Design the right-hand carrier of a condenser that lies flat under a cooler's slotted roof. From the coil's centre, x right, y rearward, z up, in mm:

- Ten 7 mm copper tubes, mostly at about 64 °C, are expanded in it. Upper row: z = 9.1, y = 47.25 to -36.75 in steps of 21; lower row: z = -9.1, y = -47.25 to 36.75. Fins end at x = 110.2, tube bends start at 112.5.
- It hangs on a sheet-steel air duct behind, whose side face is at x = 111, from y = 56 rearward. Pilot holes: y = 65, z = -26 and 11.
- It holds the fan plate, rear face at y = -56, screw holes at x = 119, z = -26 and 11.
- Roof foam, 6 mm thick, hangs to z = 19 over x = 113 to 123. Squeeze it 25 to 40%.

Coil (0.4 kg) and fan plate with fan (1.1 kg) are shared with a second carrier. Room air rises through the fins and must not pass beside them. 3,000 a year.

The job is a bracket, an air guide and a sealing face in one, which a folded sheet gives without tooling. I use 1 mm galvanised steel, laser-cut.

The web's inner face is at x = 111, so it laps 20 mm onto the duct's side. Two 4 mm holes there pass 3.5 mm tapping screws. They are 37 mm apart in height because the fan hangs far in front of them. With half of each weight, 5.4 N x 121 mm + 2 N x 65 mm = 780 Nmm, or 21 N on each screw. The web goes down to z = -34 to hold the lower screw, and this also guides the air into the fins.

The front flange turns outward, clear of the coil, with 2.7 mm pilots for the fan plate's screws.

The top flange, 15 mm wide, lies under the whole width of the foam strip. At z = 20.8 it presses 1.8 mm into it, or 30%, and so shuts the gap beside the coil.

The model, in CadQuery:

```python
"""Condenser right plate."""

from math import radians, sin
import cadquery as cq

SHEET = 1
FLANGE = 15
SCREW_HOLE = 4
PILOT = 2.7
HEIGHT = 460
PLENUM_X = 111
CASING_TOP = HEIGHT - 5.2
PLATE_Y = -144
COIL_TUBE = 7
TUBE_PITCH = 21
ROW_PITCH = TUBE_PITCH * sin(radians(60))
CONDENSER, CONDENSER_AT = (5, 2 * PLENUM_X), cq.Vector(0, -88, 434)
CONDENSER_FOOT, CONDENSER_SCREWS = 400, [(-23, 408), (-23, 445)]
PLATE_SCREWS = [(PLENUM_X + 8, z) for _, z in CONDENSER_SCREWS]


def tube_holes(coil):
    """(y, z) of a coil's tubes as the refrigerant passes them: forward along the upper row, back along the lower."""
    upper = [((coil[0] / 2 - 0.25 - i) * TUBE_PITCH, ROW_PITCH / 2) for i in range(coil[0])]
    return upper + [(-y, -z) for y, z in upper]


x, front, rear = PLENUM_X, PLATE_Y - CONDENSER_AT.y, -12 - CONDENSER_AT.y
foot, top = CONDENSER_FOOT - CONDENSER_AT.z, CASING_TOP - CONDENSER_AT.z
bend = 2 * SHEET  # outer radius of the folds

# Web and front flange
web = (
    cq.Workplane("XY", origin=(0, 0, foot))
    .moveTo(x, rear)
    .lineTo(x, front + bend)
    .tangentArcPoint((x + bend, front), relative=False)
    .lineTo(x + FLANGE, front)
    .lineTo(x + FLANGE, front + SHEET)
    .lineTo(x + bend, front + SHEET)
    .tangentArcPoint((x + SHEET, front + bend), relative=False)
    .lineTo(x + SHEET, rear)
    .close()
    .extrude(top - bend - foot)
)

# Top flange
top_flange = (
    cq.Workplane("XZ", origin=(0, rear, 0))
    .moveTo(x + FLANGE, top)
    .lineTo(x + bend, top)
    .tangentArcPoint((x, top - bend), relative=False)
    .lineTo(x, 0)
    .lineTo(x + SHEET, 0)
    .lineTo(x + SHEET, top - bend)
    .tangentArcPoint((x + bend, top - SHEET), relative=False)
    .lineTo(x + FLANGE, top - SHEET)
    .close()
    .extrude(rear - front - bend)
)

result = (
    web.union(top_flange)
    # Coil tubes
    .copyWorkplane(cq.Workplane("YZ", origin=(x, 0, 0)))
    .pushPoints(tube_holes(CONDENSER))
    .circle(COIL_TUBE / 2)
    .cutBlind(SHEET)
    # Condenser screws
    .copyWorkplane(cq.Workplane("YZ", origin=(x, -CONDENSER_AT.y, -CONDENSER_AT.z)))
    .pushPoints(CONDENSER_SCREWS)
    .circle(SCREW_HOLE / 2)
    .cutBlind(SHEET)
    # Pilot holes in the front flange
    .copyWorkplane(cq.Workplane("XZ", origin=(0, front, -CONDENSER_AT.z)))
    .pushPoints(PLATE_SCREWS)
    .circle(PILOT / 2)
    .cutBlind(-SHEET)
)
```
